- One of two push buttons in a bed's handset, found by touch in the dark. Datum: the circuit board's top, midway between the buttons.
- Switch: square stem 3.8 mm wide, top 7.3 mm up, travel 0.3 mm, about 2.5 N. It stands 12 mm from the datum, at 105.4° to the handset's length; the stem's sides lie along and across that length.
- Handset shell: 2 mm thick, outer face 9 mm up. Its opening is half of a 47.7 × 20.7 mm round-ended slot along that 105.4° line, cut off 0.65 mm short of the middle, parallel to the handset's length.
- The second button fills the other half, turned by 180°.
- It must not fall out or stick down, wherever it is pressed.
- Skin, sweat and cleaning cloths; 60,000 a year.

With a travel of only 0.3 mm, the clearances matter more than the strength. The button follows the opening with 0.35 mm of play all round and stands 1.8 mm above the panel, with a 0.8 mm round on its top edge, so a finger finds it.

A flange, 1 mm thick and 0.8 mm wide, lies under the shell round all but the button's outer end, and keeps the button in. At rest it sits 0.5 mm below the shell's inner face, so the shell can't hold the switch down. Along the middle, the two flanges stay 0.4 mm apart.

Underneath, a 5.4 mm square boss has a square socket of 3.76 mm, a light push fit on the 3.8 mm stem. It grips 2 mm of the stem, and a cross of ribs inside rests on the stem's top, so the switch's own spring returns the button.

ABS moulds with a clean visible face. The inside is hollowed to walls of about 1.1 mm and a 1.4 mm top, against sink marks. Where the boss meets the top, about 0.8 mm is the most that doesn't show; a round 7.4 mm boss with a 3.2 mm hole would meet it with a wall 2.1 mm thick. So the boss has 0.8 mm walls, and its socket runs up to the top on all sides of the cross, which ends 7.3 mm up. The cross has 0.5 mm ribs, about 0.8 mm thick where they meet in the middle; ribs of 0.8 mm would make over 1.1 mm there. The gate is on the flange, out of sight. Both buttons come from one shape.

CAD program (CadQuery, mm):

```python
"""Button."""

import math
import cadquery as cq

DRAFT = 0.6
HANDSET_WALL = 2
PANEL_Z = 9
KEY_L = 47
KEY_W = 20
KEY_ANGLE = 105.4
KEY_GAP = 2
KEY_TOP = 10.8
KEY_PITCH = 24
KEY_LIFT = 0.5


def polar(r, degrees):
    return r * math.cos(math.radians(degrees)), r * math.sin(math.radians(degrees))


def level(z, centre=(0, 0)):
    return cq.Workplane("XY", origin=(*centre, z))


def key_outline(grown=0.0):
    """One half of the slanted pair of keys, about the pair's middle."""
    return (
        cq.Sketch()
        .slot(KEY_L - KEY_W, KEY_W + 2 * grown, angle=KEY_ANGLE)
        .push([(0, KEY_GAP / 2 - grown + KEY_L / 2)])
        .rect(KEY_L, KEY_L, mode="i")
        .reset()
        .vertices("<Y")
        .fillet(max(1.2 + grown, 0.3))
        .reset()
    )


KEY_SWITCH = polar(KEY_PITCH / 2, KEY_ANGLE)
STEM, STEM_TOP = 3.8, 7.3  # the square stem of a 12 mm tact switch
BOSS, RIB = 5.4, 0.5  # the square boss and the cross of ribs in it, thin enough not to sink the top


def make_button():
    flange = PANEL_Z - HANDSET_WALL - KEY_LIFT
    pocket = (STEM - 0.04 - RIB) / 2
    button = level(flange).placeSketch(key_outline()).extrude(KEY_TOP - flange, taper=1)
    button = button.faces(">Z").edges().fillet(0.8)

    rim = key_outline(0.8).rect(KEY_L, KEY_L - 11, mode="i").reset()
    skirt = level(flange - 1).placeSketch(key_outline()).extrude(1)
    skirt = skirt.union(level(flange - 1).placeSketch(rim).extrude(1))
    button = button.union(skirt)

    hollow = level(flange - 1).placeSketch(key_outline(-1.1)).extrude(KEY_TOP - flange - 0.4, taper=1)
    button = button.cut(hollow)

    boss = level(KEY_TOP - 1, KEY_SWITCH).rect(BOSS, BOSS).extrude(-(KEY_TOP - 1 - STEM_TOP + 2), taper=DRAFT)
    button = button.union(boss)

    stem = level(0, KEY_SWITCH).rect(STEM - 0.04, STEM - 0.04).extrude(STEM_TOP)
    button = button.cut(stem)

    # four pockets leave the cross, which rests on the stem
    pockets = (
        level(STEM_TOP, KEY_SWITCH)
        .rarray(pocket + RIB, pocket + RIB, 2, 2)
        .rect(pocket, pocket)
        .extrude(KEY_TOP - 1.4 - STEM_TOP, taper=DRAFT)
    )
    return button.cut(pockets)


result = make_button()
```
